Between a motor's frame and its terminal box, a seal must keep out dust and water jets, and also stop dirt or a dropped nut from falling into the winding below. The frame's face is 120 x 130 mm with an opening 104 mm square whose corners are cut off by 22 mm; the box has the same outline, a floor window of 68 x 100 mm, and four metal pads, 11 mm across on a 96 mm square, which hold the faces 2.5 mm apart and earth the box. Six leads of 4 mm pass up through the window in two rows, 86 mm apart, at a pitch of 28 mm, and get their lugs afterwards. The box can be fitted in four directions, and its seal turns with it; 6,000 a year.

A plain frame-shaped gasket would seal the joint but leave the winding open to whatever falls into the box. So this one is a full sheet, 120 x 130 mm, with a hole for each lead.

The material is closed-cell sponge, 4 mm thick. The pads stop it at 2.5 mm, a squeeze of 1.5 / 4 = 37.5%: enough to follow the faces, and independent of how hard the screws are tightened. Sponge also yields round the leads, and its closed cells don't soak up water.

The six lead holes are 3.5 mm for leads of 4, so the sheet grips each one. It also holds them nearly 4 mm away from the edges of the box's window, where vibration could wear the insulation.

Four holes of 11.4 mm let the pads through to bare metal. Between each of them and the frame's opening, about 4 mm of sponge remains.

Outline and holes are cut with a steel-rule die and punches.

The part in build123d (millimetres):

```python
"""Box gasket. It shuts the box off from the winding, and keeps each lead clear of the edges of the box's window."""

from build123d import *

NECK_L = 120
NECK_W = 130
BOX_SCREWS = (96, 96)
GASKET_T = 4
BOX_GASKET_HOLE = 11.4
STUD_PITCH = 28
SEAL_ROW, SEAL_HOLE = 43, 3.5  # the box gasket grips each lead below its lug
box_screws = GridLocations(*BOX_SCREWS, 2, 2)
lead_holes = GridLocations(STUD_PITCH, 2 * SEAL_ROW, 3, 2)
length = NECK_L
width = NECK_W
opening = lead_holes * Circle(SEAL_HOLE / 2)
screws = box_screws
hole = BOX_GASKET_HOLE

with BuildPart() as sheet:
    with BuildSketch():
        RectangleRounded(length, width, 4)
        add(opening, mode=Mode.SUBTRACT)
        with screws:
            Circle(hole / 2, mode=Mode.SUBTRACT)
    extrude(amount=GASKET_T)

result = sheet.part
```
